- Steering housing for a toy's two wheels, one driven by their axle and one loose on it. It turns endlessly about a vertical axis and swings when the wheels are blocked. Datum: floor, on that axis.
- Above it: an acetal gearbox, underside at z 23. Its sleeve, about 9 mm across, reaches down to z 19 and has a bore up to z 27.6: 6.2 mm at that end, widening downward by 0.5 degrees a side to 6.35 mm.
- A 2 mm shaft comes down the axis; its pinion, 6 mm across, fills z 13.9 to 17.2.
- Drive axle: 2 mm, level at z 10, fitted from below. On it, a crown gear's hub 13.6 mm long, centred, must keep its place within 0.1 mm each way. Wheels, 20 mm, lie 8.5 to 13.5 mm from the middle.
- A cover closes the housing from below and keeps the axle in. Two 2.3 x 8 mm tapping screws hold it, 11 mm ahead of the axis and 11 mm behind; its 5.2 mm sockets for their bosses end at z 5.6.
- The floor plate's opening is 39.2 mm.
- Carries about 2.9 N. Turning drag of 4 to 6 mN m is wanted, so that it runs straight.
- 200,000 a year.

Nylon suits a part that must turn in acetal and also rub on it. It is one moulding, a cup 38 mm across with 1.4 mm walls, its rim 2 mm above the floor.

A 6 mm neck turns in the sleeve over 8.6 mm. It rises from a well, so this length costs no height. Its 0.2 mm of play lets the rim tilt by 0.2 / 8.6 x 19 = 0.4 mm, well inside the floor clearance.

The weight rests on a ring of 5.6 to 6.8 mm radius, which stands 0.5 mm proud and runs dry: 2.9 N x 0.3 x 6.2 mm = 5.4 mN m of drag.

Two inner forks, 13.8 mm apart, locate the crown's hub and so hold its tooth depth. The axle bears in open slots in two outer forks, so it drops in from below. Two bosses take the screws of a cover.

The part in FreeCAD (millimetres):

```python
"""Turret."""

import FreeCAD as App
import Part
from FreeCAD import Vector
from math import radians, tan

WALL, RIB = 1.4, 1.2
RIB_DRAFT = 0.75
PLAY, SLIDE = 0.2, 0.3  # running fits between mouldings: in a bore, in a guide
LEAD_IN = 0.3
SIDES = 1, -1
SCREW_PILOT = 1.84
PILOT_DRAFT = 0.6
BOSS_D = 5
SPIGOT = 1
DRIVE_WHEEL_R = 10
SHAFT_D = 2
MID_LEVEL = (27.8, 29.8)
CASE_Z = 23
LID_Z = 33
RUNNING = 0.12
TURRET_D, THRUST_R = 38, (5.6, 6.8)  # the thrust ring runs dry: its drag keeps the turret straight while the toy rolls
TURRET_NECK_D, TURRET_NECK_Z, NECK_DRAFT = 6, (19, MID_LEVEL[0] - PLAY), 0.5  # a greased nylon neck in the acetal case
TURRET_Z = (2, 22.5)
TURRET_PINION_Z, TURRET_SCREW_X = (13.9, 17.2), 11
CROWN_HUB, CROWN_FLOAT = (4.6, 6.8), 0.1  # diameter and half length: it runs between two forks, which hold the mesh's depth
DRIVE_WHEEL_Y = (8.5, 13.5)
FORK_W = 6


def cone(at, d, start, end, draft=RIB_DRAFT):
    """An upright round post or hole: d across at start, widening by the draft toward end."""
    height = end - start
    return Part.makeCone(d / 2, d / 2 + height * tan(radians(draft)), height, Vector(*at, start))


def rib(outline, start, end):
    """A rib whose free edge has this outline at start; it thickens toward end."""
    u0, u1, v0, v1 = outline
    grow = (end - start) * tan(radians(RIB_DRAFT))
    # a wedge tapers along y: stand it up
    wedge = Part.makeWedge(u0, start, -v1, -v1 - grow, u0 - grow,
                           u1, end, -v0, -v0 + grow, u1 + grow)
    return wedge.rotated(Vector(0, 0, 0), Vector(1, 0, 0), 90)


def pilot(at, mouth, floor):
    """The cored hole for a tapping screw."""
    return cone(at, SCREW_PILOT, mouth, floor, -PILOT_DRAFT)


def axle_forks(y, thickness=WALL):
    """A pair of ribs across the drive axle, their inner faces y from the middle."""
    return [(-FORK_W / 2, FORK_W / 2, *sorted((side * y, side * (y + thickness)))) for side in SIDES]


def axle_slot(d, length):
    """An upright slot for the drive axle, reaching length each way from the middle."""
    r, middle = d / 2, DRIVE_WHEEL_R - 1 - PLAY / 2
    low, high = middle - 1, middle + 1
    a, b = Vector(-r, -length, low), Vector(r, -length, low)
    c, d = Vector(r, -length, high), Vector(-r, -length, high)
    edges = [
        Part.Arc(a, Vector(0, -length, low - r), b).toShape(),
        Part.LineSegment(b, c).toShape(),
        Part.Arc(c, Vector(0, -length, high + r), d).toShape(),
        Part.LineSegment(d, a).toShape(),
    ]
    return Part.Face(Part.Wire(edges)).extrude(Vector(0, 2 * length, 0))


TURRET_SEAM = TURRET_Z[0] + 4.6
TURRET_SCREWS = [(way * TURRET_SCREW_X, 0) for way in SIDES]


def make_turret():
    """Its neck rises from a well, into which the gearbox's sleeve reaches."""
    r, (foot, top) = TURRET_D / 2, TURRET_Z
    ceiling, mouth, under = top - WALL, TURRET_SEAM - SPIGOT, TURRET_PINION_Z[1] + 0.1
    neck, sunk, end = TURRET_NECK_D / 2, under + WALL, TURRET_NECK_Z[1]
    inner, outer = CROWN_HUB[1] + CROWN_FLOAT, DRIVE_WHEEL_Y[1] + PLAY

    profile = [
        (0, under), (THRUST_R[1] - 0.1, under), (THRUST_R[1], ceiling), (r - WALL - 0.35, ceiling),
        (r - WALL, foot), (r - 0.6, foot), (r, foot + 1), (r - 0.35, top - 0.6), (r - 1, top),
        (THRUST_R[1], top), (THRUST_R[1], CASE_Z), (THRUST_R[0], CASE_Z), (THRUST_R[0] - 0.1, sunk),
        (neck + (end - sunk) * tan(radians(NECK_DRAFT)), sunk),
        (neck + 0.003, end - LEAD_IN), (neck - LEAD_IN, end), (0, end),
    ]
    points = [Vector(x, 0, z) for x, z in profile]
    face = Part.Face(Part.makePolygon(points + points[:1]))
    turret = face.revolve(Vector(0, 0, 0), Vector(0, 0, 1), 360)

    posts = [cone(at, BOSS_D, mouth, ceiling) for at in TURRET_SCREWS]
    posts += [rib(fork, under, ceiling) for fork in axle_forks(THRUST_R[0] + 0.2)]
    posts += [rib(fork, DRIVE_WHEEL_R - 1, ceiling) for fork in (*axle_forks(inner, RIB), *axle_forks(outer))]
    turret = turret.multiFuse(posts).removeSplitter()

    holes = [cone((0, 0), SHAFT_D + RUNNING, under, LID_Z, NECK_DRAFT)]
    holes += [pilot(at, mouth, ceiling) for at in TURRET_SCREWS]
    for play, length in ((PLAY, DRIVE_WHEEL_Y[1] + 2.4), (2 * SLIDE, DRIVE_WHEEL_Y[0])):  # the axle bears in the outer forks and passes the inner ones
        holes.append(axle_slot(SHAFT_D + play, length))
    for hole in holes:
        turret = turret.cut(hole)
    return turret.removeSplitter()


result = make_turret()
Part.show(result)
```
